In a car-charging connector, five contacts must be kept from moving back (up to about 7 N each at plugging) and their mains joints sealed from rain. From the axis and the contact carrier's back face (y toward the latch, z backward), 2 mm collars of 9 mm diameter sit at (±7.85, 6.8) and (0, -10.6) and of 6 mm at (±10.65, -5.6), inside a 38.4 mm spigot; their barrels, 7 and 3.5 mm thick, end at z 14, and the 19 mm cable's jacket ends at z 40. The handle has a 50 mm bore, 3.8 mm keys on the x axis reaching in to radius 22.8, a rib behind the rim at z 4.5 and screw bosses 17.9 mm above and below the axis from z 13 to 23. Make 20,000 a year, for -30 to 50 °C.

Holding and sealing are combined: a disc bears on the outer edges of the collars, and a cup behind it is filled with resin over joints and jacket. Glass-filled, flame-retardant nylon is stiff enough for a thin disc beside live metal, and the shape draws straight from a two-part mould.

The disc is 49.6 mm across, with two notches for the handle's keys. It is 4.5 mm thick in all: a 2 mm recess takes spigot and collars, and 2.5 mm remains behind them. Holes of 7.3 and 3.8 mm pass the barrels.

A 25 mm mouth lets the part slide over the 19 mm cable before soldering. Later the resin runs through it onto the carrier. The cup ends at z 45, so the resin covers 5 mm of jacket. At 35.2 mm outside it just clears the screw bosses, and its wall thins from 2.1 to 1.4 mm with the draft.

The model, in CadQuery:

```python
"""Retainer. It passes over the cable and bears on the collars. The potting runs through its mouth onto the carrier, and embeds collars, solder joints and the jacket's end. Here z = 0 is the carrier's back face and z runs forward, so the cup points to -z."""

from math import radians, tan
import cadquery as cq

DISC_D = 49.6
RETAINER_T = 2.5
KEY_W = 4
COLLAR_T = 2
CONTACTS = {"power": [(-7.85, 6.8), (7.85, 6.8)], "earth": [(0, -10.6)], "signal": [(-10.65, -5.6), (10.65, -5.6)]}
SOCKETS = {"power": (3.6, 7, 9, 7, 4.5), "earth": (2.8, 6, 9, 7, 4.5), "signal": (1.5, 4, 6, 3.5, 1.5)}  # pin, body, collar, barrel, solder cup
SPIGOT_D, POT_MOUTH, POT_BORE, POT_D, POT_L = 38.4, 25, 31.7, 35.2, 45


def drafted_radius(d, h, draft=1.0):
    """The radius of a round boss or core pin, d across at its wide end, at a distance h from that end."""
    return d / 2 - h * tan(radians(draft))


back = -COLLAR_T - RETAINER_T
pot_h = POT_L + back

retainer = (
    cq.Workplane("XZ")
    .polyline([
        (POT_MOUTH / 2, -COLLAR_T),
        (drafted_radius(SPIGOT_D + 0.1, COLLAR_T), -COLLAR_T),
        ((SPIGOT_D + 0.1) / 2, 0),
        (drafted_radius(DISC_D, -back), 0),
        (DISC_D / 2, back),
        (POT_D / 2, back),
        (drafted_radius(POT_D, pot_h, 0.5), -POT_L),
        (POT_BORE / 2, -POT_L),
        (drafted_radius(POT_BORE, pot_h, 0.5), back),
        (POT_MOUTH / 2, back),
    ])
    .close()
    .revolve(360, (0, 0, 0), (0, 1, 0))
)

keyways = (
    cq.Workplane("XY")
    .rarray(DISC_D, 1, 2, 1)
    .rect(2 * 2.3, KEY_W + 0.2)
    .extrude(back, taper=1.0)
)
retainer = retainer.cut(keyways)

for kind, spots in CONTACTS.items():
    holes = cq.Workplane("XY").pushPoints(spots).circle(SOCKETS[kind][3] / 2 + 0.15).extrude(-POT_L)
    retainer = retainer.cut(holes)

result = retainer
```
